A three-pole 690 V switch deck needs its rear closed, and the hot gas of each pole led away separately. Take x from the middle pole, y from mid-height and depth backwards from the housing's seam. The housing is 141 by 86 mm, from x -66 to 75, open at the right for the drive. Its columns end at depth 15.5, with M4 ties at x -56.5 and 65.5, y ±32.5, and M4 screws at (-16.5, ±34). Its 2.8 mm ribs beside the poles, at x -54.2, -18.2, 17.8 and 53.8, end there too; all but the first are notched for the slider. A slider 16 mm high, centred on y 0, runs along x with its back at depth 14.3. Pairs of loose arc plates stand near each pole (x -36, 0, 36), within 2.5 mm of its axis, at y ±14.5 to ±25; their rear edges are at depth 9.25 and must be held. The next deck's face is at depth 46.5, with live nuts at y ±35.5, and lies between ears at x -48.5 and 57.5. The rear deck takes the same cover; behind it the feet leave x -46.5 to 55.5 free, and the mounting plate is at depth 50.5. Yearly need: 40,000.

The cover sees the same arc gas as the housing, so it is compression moulded BMC, with a 3 mm back. Its rim stops 0.2 mm short of the seam, so that the screws clamp it on the columns and don't bend it over its edge.

Inside, a 16 mm wide rail comes within 0.15 mm of the slider's back and guides it. Flat pads end 0.2 mm behind the arc plates and shut them in. Small ramps on the pads push a leaning plate home as the cover goes on.

Gas leaves by a 10 x 2 mm slot at each break, at y ±21.5. Behind the slots stands a skirt 27 mm deep with two partitions, one room for each pole. It ends 1 mm from the next deck's face and stays within y ±26.5, so the live nuts lie outside it.

The part in CadQuery (millimetres):

```python
"""Cover. z points forward, and the housing's seam is at z = -3.5, so a depth d in the brief is z = -3.5 - d."""

import math

import cadquery as cq

DRAFT = 0.6  # on the mouldings' deep walls
M4_CLEAR = 4.5
DECK_LENGTH = 141
DECK_HEIGHT = 86
DECK_MID = 4.5
DECK_LEFT, DECK_RIGHT = DECK_MID - DECK_LENGTH / 2, DECK_MID + DECK_LENGTH / 2
SEAM = -3.5
BACK = -22
WALL = 3
END_WALL = 2
LID = BACK + WALL
COVER_RIM = SEAM - 0.2  # the screws clamp the cover on the columns; its rim stays clear
POLE_PITCH = 36
POLES = (-POLE_PITCH, 0, POLE_PITCH)
BARRIER, BARRIER_AT = 2.8, 17.8  # the housing's ribs, to the right of each pole
BARRIERS = [c + BARRIER_AT for c in (-2 * POLE_PITCH, *POLES)]
BAY = BARRIERS[-1] + BARRIER / 2  # the drive's bay begins here
TIE_X = 61
TIE_Y = 32.5
LEFT_TIES = [(DECK_MID - TIE_X, s * TIE_Y) for s in (1, -1)]
RIGHT_TIES = [(DECK_MID + TIE_X, s * TIE_Y) for s in (1, -1)]
COVER_SCREWS = [(-16.5, 34), (-16.5, -34)]
TERMINAL_T = 3.5
TONGUE_RIGHT = -5
CONTACT_Z = -TERMINAL_T / 2
FLOAT = 0.15
SLIDER_HALF = 8
SPINE_BACK = -17.8
ARC_PITCH = 3
ARC_HALF = 11
ARC_LOW = 14.5
CHUTE_X, CHUTE_W, CHUTE_BACK, VENT_Y = TONGUE_RIGHT + 1.5 * ARC_PITCH, 8.4, CONTACT_Z - ARC_HALF, 21.5
CHUTES = [(c + CHUTE_X, s) for c in POLES for s in (1, -1)]
SKIRT_LEFT, SKIRT_RIGHT, SKIRT_HALF, SKIRT_WALL, SKIRT_DEPTH = -45, 54.5, 26.5, 2.4, 27


def drafted(x0, x1, y0, y1, z0, z1, r=0):
    """A block on a rectangle between two corners, from z0 to z1; it narrows by the mould's draft on the way."""
    profile = cq.Sketch().rect(abs(x1 - x0), abs(y1 - y0))
    if r:
        profile = profile.vertices().fillet(r)
    plane = cq.Plane(
        origin=((x0 + x1) / 2, (y0 + y1) / 2, z0),
        xDir=(1, 0, 0),
        normal=(0, 0, 1 if z1 > z0 else -1),
    )
    return cq.Workplane(plane).placeSketch(profile).extrude(abs(z1 - z0), taper=DRAFT)


half = DECK_HEIGHT / 2
cover = drafted(DECK_LEFT, DECK_RIGHT, -half, half, COVER_RIM, BACK, 1.2).cut(
    drafted(DECK_LEFT + END_WALL, DECK_RIGHT + 5, WALL - half, half - WALL, COVER_RIM, LID, 1)
)

# the slider runs on this rail
cover = cover.union(drafted(BARRIERS[0] + BARRIER, BAY, -SLIDER_HALF, SLIDER_HALF, LID, SPINE_BACK - FLOAT))

for x, s in CHUTES:
    # flat pads shut the arc plates in
    pad = drafted(
        x - CHUTE_W / 2, x + CHUTE_W / 2, s * (ARC_LOW - 3.8), s * (ARC_LOW + 3.5), LID, CHUTE_BACK - 0.2
    )
    # their ramps push a leaning plate home
    ramp = (
        cq.Workplane("YZ", origin=(x, 0, 0))
        .polyline([
            (s * (ARC_LOW - y), CHUTE_BACK + z)
            for y, z in ((3.6, -0.2), (0.2, -0.2), (0.2, 0.6), (2.2, 2.7), (3.6, 2.7))
        ])
        .close()
        .extrude(CHUTE_W / 2 - 0.2, both=True)
    )
    cover = cover.union(pad).union(ramp)

# each pole vents into a room of its own, which keeps its gas from the other poles and the next deck's nuts
skirt_end = BACK - SKIRT_DEPTH
flare = SKIRT_DEPTH * math.tan(math.radians(DRAFT))  # the rooms widen towards the skirt's end
inset = SKIRT_WALL - flare
skirt = drafted(SKIRT_LEFT, SKIRT_RIGHT, -SKIRT_HALF, SKIRT_HALF, BACK, skirt_end, 3).cut(
    drafted(
        SKIRT_LEFT + inset, SKIRT_RIGHT - inset, inset - SKIRT_HALF, SKIRT_HALF - inset, skirt_end, BACK, 3 - inset
    )
)
for x in BARRIERS[1:-1]:
    reach = SKIRT_HALF - SKIRT_WALL / 2
    skirt = skirt.union(drafted(x - SKIRT_WALL / 2, x + SKIRT_WALL / 2, -reach, reach, BACK, skirt_end))
cover = cover.union(skirt)

# screw holes; arc vents
openings = (
    cq.Workplane("XY", origin=(0, 0, BACK))
    .pushPoints([*LEFT_TIES, *RIGHT_TIES, *COVER_SCREWS])
    .circle(M4_CLEAR / 2)
    .pushPoints([(x, s * VENT_Y) for x, s in CHUTES])
    .slot2D(10, 2)
    .extrude(WALL)
)
result = cover.cut(openings)
```
